Turning a handwheel must push a valve's plug shut, and lift it 16 mm to open. This part does both, rising through a fixed nut. It runs in grease, in air, at up to 150 °C, for 10,000 cycles.

Heights with the valve shut, from the top of the thrust bearing:
- Bearing: 4 mm bore, 4 mm deep, 14 mm outside, in a 14.1 mm stem. This part keeps it centred.
- Lifting bush in the stem: 11.1 mm bore, from 3.4 to 18 mm. This part lifts it by its underside.
- Nut: Tr 11 × 2 (9 mm bore), from 34 to 45 mm. It is already in place, and this part goes in from below.
- Wheel: 8.5 mm bore from 56 mm to a blind end at 72 mm. Two M5 set screws at 61 mm, 90° apart.
- Torque up to 2 N·m, thrust up to 2,450 N.

3,000 a year.

The part goes in from below, so apart from a relief groove it may only get thinner above its foot: a 13.8 mm foot, an 11 mm thread, then an 8.46 mm journal that passes the nut's 9 mm bore.

The foot is 3 mm thick. It presses on the bearing to shut and lifts the bush to open, with 0.4 mm of play between. A 3.9 mm nose, 2.8 mm long, centres the bearing.

The thread runs from 18 to 55 mm and fills the nut over the whole travel, but for 0.4 mm when fully open. Below it a relief of 8.3 mm diameter lets the tool run out. That is the thinnest section under thrust: 2,450 / 54 mm² = 45 MPa. Strength is therefore no problem, and I choose 17-4PH for a hard thread that resists wear over 10,000 cycles.

The journal bottoms in the wheel at 72 mm. Two flats, 3.5 mm from the axis and only 5 mm long, take the set screws, so the wheel can neither turn nor pull off.

CAD program (CadQuery, mm):

```python
"""Actuator screw."""

from math import radians, tan
import cadquery as cq

EDGE = 0.3  # broken edges
FLOOR_Z = 31
SEAT_H = 9
POPPET_T = 6
THRUST_BORE = 4
THRUST_H = 4
RUN_PLAY = 0.1
SCREW_D, PITCH, FLANK, CREST_GAP, BACKLASH = 11, 2, 15, 0.25, 0.1
THREAD_L, RELIEF_D, RELIEF_L = 37, 8.3, 4
FOOT_D, FOOT_T, NOSE_L = 13.8, 3, 2.8  # the screw's foot lies between bearing and bush, and its nose centres the bearing
JOURNAL_D, JOURNAL_L, SLIP, FLAT_R, FLAT_W = 8.5, 17, 0.04, 3.5, 5  # it bottoms in the wheel; two flats take the set screws
HUB_Z = 106
SET_H = 5
SET_ANGLES = (0, -90)
INSERT_DEPTH = 16
SEAT_Z = FLOOR_Z + SEAT_H
THRUST_Z = SEAT_Z + POPPET_T
SCREW_Z = THRUST_Z + THRUST_H
SCREW_L = HUB_Z + INSERT_DEPTH - SCREW_Z
NECK_H = SCREW_L - JOURNAL_L - THREAD_L - RELIEF_L
FLAT_H = HUB_Z + SET_H - SCREW_Z
PITCH_D, NUT_BORE = SCREW_D - PITCH / 2, SCREW_D - PITCH
SCREW_ROOT, NUT_ROOT = NUT_BORE - 2 * CREST_GAP, SCREW_D + 2 * CREST_GAP


def half_section(*corners):
    """A closed profile beside the z axis, from (diameter, z) corners."""
    return cq.Workplane("XZ").polyline([(d / 2, z) for d, z in corners]).close()


def groove_width(d, root):
    """Width at diameter d of the trapezoidal groove that has that root."""
    depth = (d - PITCH_D) * (1 if root > PITCH_D else -1)
    return (PITCH + BACKLASH) / 2 - depth * tan(radians(FLANK))


def thread_turn(root, mouth):
    """One turn of that groove, starting at z = 0 on +x."""
    a, b = groove_width(root, root) / 2, groove_width(mouth, root) / 2
    path = cq.Wire.makeHelix(PITCH, PITCH, PITCH_D / 2)
    return half_section((root, -a), (mouth, -b), (mouth, b), (root, a)).sweep(path, isFrenet=True)


def screw_blank():
    """The journal passes through the bush and the nut's thread, so the screw goes in from below."""
    nose, journal, shoulder = THRUST_BORE - RUN_PLAY, JOURNAL_D - SLIP, SCREW_L - JOURNAL_L
    return (
        half_section((0, -NOSE_L), (nose, -NOSE_L), (nose, 0), (FOOT_D, 0), (FOOT_D, FOOT_T), (SCREW_D, FOOT_T),
                     (SCREW_D, shoulder - (SCREW_D - journal) / 2), (journal, shoulder), (journal, SCREW_L), (0, SCREW_L))
        .revolve(360, (0, 0, 0), (0, 1, 0))
        .faces("<Z or >Z").edges().chamfer(EDGE)
    )


turn = thread_turn(SCREW_ROOT, NUT_ROOT)
relief = (
    cq.Workplane("XY", origin=(0, 0, NECK_H))
    .circle(FOOT_D / 2).circle(RELIEF_D / 2).extrude(RELIEF_L)
)
part = screw_blank().cut(relief)
for z in range(NECK_H + PITCH, SCREW_L - JOURNAL_L, PITCH):
    part = part.cut(turn.translate((0, 0, z + PITCH / 2)))

flat = cq.Workplane("XY").box(JOURNAL_D, JOURNAL_D, FLAT_W).translate((FLAT_R + JOURNAL_D / 2, 0, FLAT_H))
for angle in SET_ANGLES:
    part = part.cut(flat.rotate((0, 0, 0), (0, 0, 1), angle))

result = part
```
